Twenty magnets stand loose in a rotor core, 85 mm across and 45.5 mm long, and have to be locked for good at up to 3,500 rpm. They reach from 26.5 to 40.5 mm off the axis. At each one the core has free channels right through it: inward to 22.5 mm, and outward to 41.8 mm, 3 mm wide. The magnets are already magnetised and bear 180 °C. The finished rotor is balanced at both ends by adding up to 60 g mm. In front of the core a shaft collar is 39 mm across. Screw heads come to 4 mm from the core's face between 33 and 40 mm off the axis, and a plate lies at 8 mm from 27.5 mm outward. The stator bore is 86.2 mm; 1,500 a year.

Plastic moulded in place fills whatever gap each magnet leaves inward and outward, so no fit has to be closer. The 0.05 mm on each flank is too thin for the melt and stays open; there the magnet's own pull holds it to the iron. PBT with glass enters at about 250 °C, but the mould is held at 80 °C and the core soaks up the heat. The magnets see 110 °C at most, which does them no harm.

The melt runs through the channels and joins two end rings into one piece that cannot come off. Each ring is 2 mm thick and spans 43 to 84 mm across. It covers magnets and channels, yet stays 0.5 mm inside the rotor's surface and clears the screw heads by 2 mm.

Metal cannot be drilled away for balance with magnets so near, so each ring has a groove for putty. Two walls, 1.6 mm thick and 4.5 mm high, form it about 26 mm off the axis. The outer wall keeps the putty in at speed. It ends at 62.5 mm across, inside the circle of screw heads, and 1.5 mm short of the plate. The walls have 0.6 degrees of draft in the bore and 0.9 on their other faces.

The model, in build123d:

```python
"""Rotor overmould. Two end rings, each with a groove for balancing putty, joined by the plastic that fills the flux barriers. z = 0 is the core's rear face."""

import math
from build123d import *

EDGE = 0.5  # fillet at the foot of the groove's walls
STACK = 45.5
ROTOR_D = 85
POLES = 20
MAGNET_T, MAGNET_W, MAGNET_R = 4.5, 14, 26.5
MAGNET_PLAY = 0.05
NIB_H, NIB_L = 0.8, 0.9  # the shoulders that hold a magnet inward and outward
BRIDGE, SPOKE = 0.7, 1.2
BARRIER_R = 22.5
END_RING_T, END_RING_ID, END_RING_OD = 2, 43, 84
PUTTY_OD, PUTTY_WALL, PUTTY_DEPTH = 62.5, 1.6, 4.5  # a groove on each end ring; its putty corrects up to 60 g mm
MOULD_DRAFT = 0.6


def tan(degrees):
    return math.tan(math.radians(degrees))


def both_sides(half):
    """Corners above the x axis, followed by their mirror images."""
    return [*half, *[(x, -y, *r) for x, y, *r in reversed(half)]]


def outline(corners, plane=Plane.XY):
    """A closed sketch through corners (x, y), or (x, y, radius) where they are rounded."""
    with BuildSketch(plane) as sketch:
        Polygon(*[c[:2] for c in corners], align=None)
        for x, y, radius in (c for c in corners if len(c) > 2):
            fillet(sketch.vertices().sort_by_distance((x, y, 0))[0], radius)
    return sketch.sketch


def section(corners):
    """Half the section of a round piece, from corners (radius, z)."""
    return outline(corners, Plane.XZ)


def flux_barriers():
    """Upper corners of the inner and the outer flux barrier of the pocket along x; the inner one narrows to a neck at its magnet, and the outer one is as narrow all along."""
    neck, nib = MAGNET_T / 2 + MAGNET_PLAY - NIB_H, MAGNET_R - MAGNET_PLAY - NIB_L
    spoke = lambda r: (r, r * tan(180 / POLES) - SPOKE / 2)
    return [spoke(BARRIER_R), spoke(nib - SPOKE / 2), (nib, neck)], [(ROTOR_D / 2 - BRIDGE, neck)]


inner, outer = flux_barriers()
barriers = [outline(both_sides([*inner, (MAGNET_R, inner[-1][1])])), outline(both_sides([(MAGNET_R + MAGNET_W, outer[0][1]), *outer]))]
bore, lip, top, lean = END_RING_ID / 2, PUTTY_OD / 2, END_RING_T + PUTTY_DEPTH, (END_RING_T + PUTTY_DEPTH) * tan(MOULD_DRAFT)
ring = [(bore, 0), (END_RING_OD / 2, 0), (END_RING_OD / 2, END_RING_T), (lip, END_RING_T), (lip - lean, top), (lip - PUTTY_WALL + lean, top), (lip - PUTTY_WALL, END_RING_T, EDGE),
        (bore + PUTTY_WALL, END_RING_T, EDGE), (bore + PUTTY_WALL - lean, top), (bore + lean, top)]
with BuildPart() as overmould:
    with BuildSketch():
        with PolarLocations(0, POLES):
            add(barriers)
    extrude(amount=STACK)
    for face, way in ((0, -1), (STACK, 1)):
        revolve(section([(r, face + way * z, *radius) for r, z, *radius in ring]), Axis.Z)

result = overmould.part
```
